- One of two lower arms of a scissor jack, 400,000 a year. It works in compression, up to 13.3 kN between its pivots.
- Datum: the rivet's axis and the arm's midplane. A Ø9 rivet passes at 0 and a Ø23 cross pin at 160 mm.
- At the rivet it turns between base walls 42.2 mm apart, from 6.5° to 87.5° above the horizontal.
- An upper arm, 34 mm wide and 37 mm at its ears, shares the cross pin and folds down into this arm from above.
- Lugs on the cross pin begin 23.6 mm either side of the midplane.
- A screw runs through the middle of the cross pin and stays level at every angle of the arm. On one of the two arms its Ø28 bearing cup sits on the pin's outer side, 8.5 to 19 mm from the pin's axis.
- An identical arm, turned half round, pivots 35 mm away. The two must turn by equal angles, and stop against each other at 6.5°.
- A 4 mm plate with three teeth (45° pitch, root radius 13 mm, tip radius 21 mm) will be welded inside each side, tooth on tooth.
- Wet and salty use.

Another arm has to fold into this one, so it is a channel open upward, 37.6 mm wide inside. It is pressed from 2 mm S355 in a progressive die, which also pierces two 8 mm pilot holes in the web, and is later powder coated.

The free edges need stiffening, and the inside is taken, so they turn outward as lips. Wall and lip rise by 1.5° toward the ear.

Drawn collars lengthen each ear's bore to 4.5 mm: 6,650 N / (23 x 4.5) = 64 MPa. They also end 0.3 mm short of the pin's lugs. The holes are 0.3 mm over their pins.

Each wall carries teeth that match the welded plates. The middle tooth lies at 122° from the arm's axis in one wall and 144.5° in the other, half a pitch apart, so the same pressing turned round meshes with itself. The heels are cut to stand upright at 6.5° and butt there. The web stops 16 mm short of the cross pin's axis, to pass below the screw's bearing cup when the arm stands up; that corner is the first place to check under load.

The model, in CadQuery:

```python
"""Lower arm."""

from math import acos, cos, degrees, hypot, pi, radians, sin, tan
import cadquery as cq

ARM = 160                        # rivet to trunnion
PIVOT_X = 17.5
LOWEST = 6.5                     # arms above the horizontal when their heels butt
T = 2
BEND_R = 3
CORNER = BEND_R + T          # outside radius of the web's bends
PLAY = 0.3                   # beside an arm and round its pins, with room for the powder coat
BACK = 18                    # pivots to the outside of the web
FOOT = CORNER - BACK         # where the wall leaves its bend
EAR_R, WEB_END = 17, 144
WEB_START = -10
UPPER_HALF = 17
UPPER_COLLAR = 1.5                        # it spaces the nested ears
LOWER_HALF, LOWER_EDGE, LOWER_COLLAR = UPPER_HALF + UPPER_COLLAR + PLAY + T, 14, 2.5
WEB_HOLE_D, WEB_HOLES = 8, (7, 119)
LIP_FROM, LIP_STEP, LIP_TO, LIP_RISE = 11, 49, 138, 1.5       # it rises so many degrees toward the ear
LIPS = ((LIP_FROM, LIP_STEP, 2.1), (LIP_STEP, LIP_TO, 2.6))   # from, to, flat beyond the bend
LIP_R = 2                    # the lip is one straight bend that starts at the first tooth
LIP_FOOT = LOWER_EDGE - T - LIP_R
TEETH = 8
SECTOR_TEETH = 3
PITCH = 360 / TEETH
TIP_R, ROOT_R, TOOTH_R = 21, 13, 2
PRESSURE_ANGLE, BACKLASH = 25, 0.55          # 0.3 once coated; the flanks stay free when load closes the pivots
MID_TOOTH = {1: 122, -1: 122 + PITCH / 2}    # degrees from the arm's axis, for each wall
HEEL_DROP = {1: 9.5, -1: 5}                  # folded, a heel begins so far from the rivets' line
RIVET_D = 9
RIVET_HOLE = RIVET_D + PLAY
TRUNNION_D = 23
EAR_HOLE = TRUNNION_D + PLAY


def polar(r, angle):
    return r * cos(radians(angle)), r * sin(radians(angle))


def turn(body, angle):
    """Turn a body about the rivet, from x toward z."""
    return body.rotate((0, 0, 0), (0, -1, 0), angle)


def tooth():
    """One stub tooth along x; each flank is an arc through three points of the involute."""
    base_r = PIVOT_X * cos(radians(PRESSURE_ANGLE))
    involute = lambda r: tan(acos(base_r / r)) - acos(base_r / r)
    half = pi / TEETH / 2 - BACKLASH / 4 / PIVOT_X + involute(PIVOT_X)
    flank = [polar(r, degrees(half - involute(r))) for r in (base_r + 0.2, PIVOT_X + 1, TIP_R)]
    back = [(x, -y) for x, y in reversed(flank)]
    return (
        cq.Workplane("XZ")
        .moveTo(ROOT_R / 2, flank[0][1])
        .lineTo(*flank[0])
        .threePointArc(flank[1], flank[2])
        .lineTo(*back[0])
        .threePointArc(back[1], back[2])
        .lineTo(ROOT_R / 2, back[2][1])
        .close()
        .extrude(T)
        .edges("|Y").edges(">X").fillet(TOOTH_R)
    )


def sector():
    """The teeth on their root circle, the middle one along x."""
    one_tooth = tooth()
    body = cq.Workplane("XZ").circle(ROOT_R).extrude(T)
    for i in range(SECTOR_TEETH):
        body = body.union(turn(one_tooth, (i - 1) * PITCH))
    return (
        body.edges("|Y")
        .filter(lambda e: abs(hypot(e.Center().x, e.Center().z) - ROOT_R) < 0.01)
        .fillet(TOOTH_R)
    )


def wall(side):
    """An arm's flat wall, with its teeth, heel and ear."""
    above_foot = cq.Workplane("XY", origin=(0, 0, FOOT)).rect(4 * ARM, 4 * ARM).extrude(ARM)
    heel = (
        cq.Workplane("XZ")
        .center(0, -HEEL_DROP[side] - BACK / 2)
        .rect(2 * PIVOT_X, BACK)
        .extrude(T)
    )
    plate = (
        cq.Workplane("XZ")
        .polyline([(0, FOOT), (ARM, FOOT), (ARM, LIP_FOOT + ARM * tan(radians(LIP_RISE))), (0, LIP_FOOT)])
        .close()
        .extrude(T)
    )
    ear = cq.Workplane("XZ").center(ARM, 0).circle(EAR_R).extrude(T)
    body = (
        turn(heel, -LOWEST)
        .union(turn(sector(), MID_TOOTH[side]))
        .intersect(above_foot)
        .union(plate)
        .union(ear)
    )
    solid = body.val()

    def is_corner(e):
        normals = [f.normalAt(e.Center()) for f in e.ancestors(solid, "Face").Faces()]
        return normals[0].getAngle(normals[-1]) > radians(15)

    return body.edges("|Y").filter(is_corner).fillet(T / 2)


def channel(half, collar):
    """A web, two toothed walls, rivet holes, and ears with drawn collars."""
    section = cq.Workplane("YZ", origin=(WEB_START, 0, 0))
    length = WEB_END - WEB_START
    inside = section.rect(2 * (half - T), 2 * (BACK - T)).extrude(length).edges("|X").fillet(BEND_R)
    above_foot = cq.Workplane("XY", origin=(0, 0, FOOT)).rect(4 * ARM, 4 * ARM).extrude(ARM)
    arm = (
        section.rect(2 * half, 2 * BACK)
        .extrude(length)
        .edges("|X").fillet(CORNER)
        .cut(inside)
        .cut(above_foot)
    )
    collar_r = (EAR_HOLE + T) / 2
    for side in MID_TOOTH:
        arm = arm.union(wall(side).translate((0, half if side > 0 else T - half, 0)))
        arm = arm.union(
            cq.Workplane("XZ", origin=(ARM, side * half, 0)).circle(collar_r).extrude(-side * collar)
        )
        arm = (
            arm.edges("%CIRCLE")
            .filter(lambda e: abs(e.radius() - collar_r) < 0.01 and abs(e.Center().y - side * half) < 0.01)
            .fillet(T / 2)
        )
    for x, d in ((0, RIVET_HOLE), (ARM, EAR_HOLE)):
        arm = arm.cut(cq.Workplane("XZ", origin=(x, 0, 0)).circle(d / 2).extrude(2 * half, both=True))
    return arm.cut(
        cq.Workplane("XY")
        .pushPoints([(x, 0) for x in WEB_HOLES])
        .circle(WEB_HOLE_D / 2)
        .extrude(-2 * BACK)
    )


edge = cq.Plane(
    origin=(0, 0, LIP_FOOT),
    xDir=(0, 1, 0),
    normal=(cos(radians(LIP_RISE)), 0, sin(radians(LIP_RISE))),
)
arm = channel(LOWER_HALF, LOWER_COLLAR)
bend_y = LOWER_HALF + LIP_R
outer_mid = polar(LIP_R + T, 135)
inner_mid = polar(LIP_R, 135)
for start, end, flat in LIPS:
    lip = (
        cq.Workplane(edge)
        .workplane(offset=start)
        .moveTo(bend_y - LIP_R - T, 0)
        .threePointArc((bend_y + outer_mid[0], outer_mid[1]), (bend_y, LIP_R + T))
        .lineTo(bend_y + flat, LIP_R + T)
        .lineTo(bend_y + flat, LIP_R)
        .lineTo(bend_y, LIP_R)
        .threePointArc((bend_y + inner_mid[0], inner_mid[1]), (bend_y - LIP_R, 0))
        .close()
        .extrude(end - start)
    )
    arm = arm.union(lip).union(lip.mirror("XZ"))

result = arm
```
